A sampler hangs on a drone's winch line. Design the piece on top of it that guides it home as the line is wound in, and by which the crew swaps samplers bare-handed.

Below it is a round foot, 39 mm across, that narrows to a flat top of 25 mm, with an M5 screw standing up 9 mm from its centre. Above, the winch has a polished ceramic ring, 20 mm bore and 3 mm thick, in which this piece must seat. Measured from the ring's lower face, an 8 mm eye follows from 14.8 to 20.8 mm, and a pulley starts at 44 mm.

The line is tied to a weak link of 0.35 mm nylon, 30 mm long, with a stop sleeve 3.6 mm across and 3 mm long at its lower end. Its loop should be reachable at the top. It parts at 65 N at most; docking pulls 32 N. Used in fresh and salt water. 100 a year.

The sampler arrives swinging, so the shape has to find the ring by itself: a slim tip 4.3 mm across that widens in a smooth curve to 25 mm at the base. It seats in the 20 mm ring about 4 mm above its base, with the slim part standing up through the eye.

Total height is 36.5 mm. The stop sleeve bears 13 mm above the base, under a 2 mm bore that is 23.5 mm long. Only 27 mm of the link stands above its sleeve, so 3.5 mm of loop stands out of the tip. With a tip 4 mm taller, the loop would end 0.5 mm down the bore, out of reach. Docked, the loop ends about 37 mm above the ring's lower face, which leaves about 7 mm below the pulley for the line's knot. At 65 N the shoulder sees 65 / 7 mm² = 9 MPa.

The sleeve's chamber is 5.4 mm wide and also clears the end of the M5 screw. A lock nut slides in from the side into a hexagonal pocket, 8.2 mm across flats, and can't turn there. Glue on its flats, clear of the thread, keeps it from sliding out while the cone is off its screw. The pocket is 7.2 mm high, as a full-height M5 lock nut (ISO 7040) can measure 6.8 mm: a pocket of 6.4 mm would be 0.4 mm too low for it. The cone's wide base then serves as a knob: hold the sampler and unscrew the cone by hand. The lock nut's drag has to be tried with wet hands.

The side pocket and curved outside come straight out of the powder in PA12.

The model, in build123d:

```python
"""Line cone. Heights count from the underside of the sampler: the cone's base is at 105, its tip at 141.5."""

from build123d import *

CUT = Mode.SUBTRACT
CONE_FOOT = [(19.5, 98), (19.5, 101), (17, 104), (12.5, 105)]
CONE = [CONE_FOOT[-1], (9.5, 110), (5.5, 118), (3, 125), (2.4, 135), (2.15, 141.5)]  # the loop of the break link stands 3.5 out of the tip
CONE_NUT_Z = 106.5  # the cone is a knob that unscrews by hand, so that one sampler can be changed for another
LINK_Z = 118

low, top = CONE[0][1], CONE[-1][1]
with BuildPart() as cone:
    with BuildSketch(Plane.XZ):
        with BuildLine():
            Polyline(CONE[-1], (1, top), (1, LINK_Z), (2.7, LINK_Z), (2.7, low), CONE[0])  # the stop of the break link lies over the screw
            Spline(*CONE[:4])
            Polyline(*CONE[3:])
        make_face()
    revolve(axis=Axis.Z)
    with BuildSketch(Plane.XY.offset(CONE_NUT_Z)):  # the nut slides in from the side, at +Y
        RegularPolygon(4.1, 6, major_radius=False, rotation=90)
        Rectangle(8.2, CONE[0][0], align=(Align.CENTER, Align.MIN))
    extrude(amount=7.2, mode=CUT)  # the lock nut is up to 6.8 high

result = cone.part
```
